Sound lining for the narrow wall panel beside a generator's door; two a set, 800 a year.

Measure from the panel's door edge and its bottom. The panel is 248 wide and 890 high, in flat painted steel, with flanges at least 35 deep round its inside. Things to stay clear of:

- weld nuts for the door's hinges, up to 35 from the door edge;
- weld nuts in the corner flange, from 234 outward;
- M8 bolts through the top and bottom flanges, whose spanner needs 60 of bare sheet at each end.

The lining carries only its own weight, on a wall that shakes. Cool intake air passes it, sometimes damp. It is fitted by hand, after painting, and the same piece should serve the panels on both sides of the set.

Nothing here needs a shaped edge, so the lining is a plain rectangle of self-adhesive acoustic foam, 178 x 760 x 20. The foam must be a flame-retardant grade, because it shares the enclosure with a diesel engine and its fuel. Being symmetrical, it fits either side of the set without a left and a right.

It starts 45 from the door edge, 10 past the hinge nuts, and ends at 223, 11 short of the corner's nuts. Top and bottom leave 65 of bare sheet for the spanner. A thickness of 20 stays well inside the 35 mm flanges, so the foam's face isn't rubbed when the panel is handled.

The foam comes as a strip and is cut to length with a band knife. That needs no die, and a millimetre of error doesn't matter with these margins.

The model, in CadQuery:

```python
"""Narrow lining. The origin is the middle of its glued face, 134 from the panel's door edge and 445 above its bottom."""

import cadquery as cq

FOAM = 20
SKID_H = 180
EAVES = 1070
WALL_H = EAVES - SKID_H
NARROW_W = 248
LINING_EDGE = 65  # bare sheet above and below the linings, for the bolts

LINING_H = WALL_H - 2 * LINING_EDGE
LINING_FROM = 45  # from the jamb, clear of the hinge nuts
width = NARROW_W - LINING_FROM - 25
height = LINING_H
t = FOAM

result = cq.Workplane("XY").box(width, height, t, centered=(True, True, False))
```
